A battery holder needs a terminal that joins a lead to a cell's contact. All positions are from the axis of the eyelet that clinches it to the holder's end wall.

- Eyelet shank: 1.6 mm in diameter.
- The same piece serves both poles. At one, the eyelet's 2.7 mm head bears on it; at the other, a conical spring with a 7 mm base.
- The holder's floor is 5.8 mm below the axis, its side wall 5.3 mm to one side, and an insulating rib 5.2 mm to the other.
- A stranded lead, 1.3 mm over its insulation, is soldered on, clear of the spring.
- A tug on the lead must not turn the terminal round its eyelet.
- Thickness: 0.4 mm at most, as it takes up cell length.
- Current: 30 mA.
- 6,000 a year.

Brass solders well and 30 mA asks little of it, so C260 strip 0.3 mm thick is enough and stays within the 0.4 mm allowed. At 6,000 a year the flat outline is stamped in one stroke of a compound die, then tumbled and nickel plated to keep the contact face clean.

A 7 mm disc supports the whole base of the spring. Its 1.7 mm hole passes the eyelet with 0.1 mm to spare.

A tail 3 mm wide leaves the disc and ends 6.8 mm from the axis, so more than 3 mm of it lies outside the spring for the solder joint. The tail points into the corner between floor and side wall. It is longer than the distance to either, 5.8 and 5.3 mm, so it meets one of them before it can turn far. Its end is round, and 0.5 mm radii ease the corners where it joins the disc.

CAD program (CadQuery, mm):

```python
"""Solder tag. The lead is soldered flat on the tail, on the side away from the wall."""

import cadquery as cq

EYELET_HOLE = 1.7
TAG_T = 0.3
TAG_D = 7
TAG_TAIL = 5.3
TAG_TAIL_W = 3
ROOT_R = 0.5

tail = (
    cq.Workplane("XY")
    .center(TAG_TAIL / 2, 0)
    .slot2D(TAG_TAIL + TAG_TAIL_W, TAG_TAIL_W)
    .extrude(TAG_T)
)

tag = (
    cq.Workplane("XY")
    .circle(TAG_D / 2)
    .extrude(TAG_T)
    .union(tail)
    .edges("|Z")
    .edges("<X")
    .fillet(ROOT_R)
    .faces(">Z")
    .workplane(origin=(0, 0, 0))
    .hole(EYELET_HOLE)
)

result = tag
```
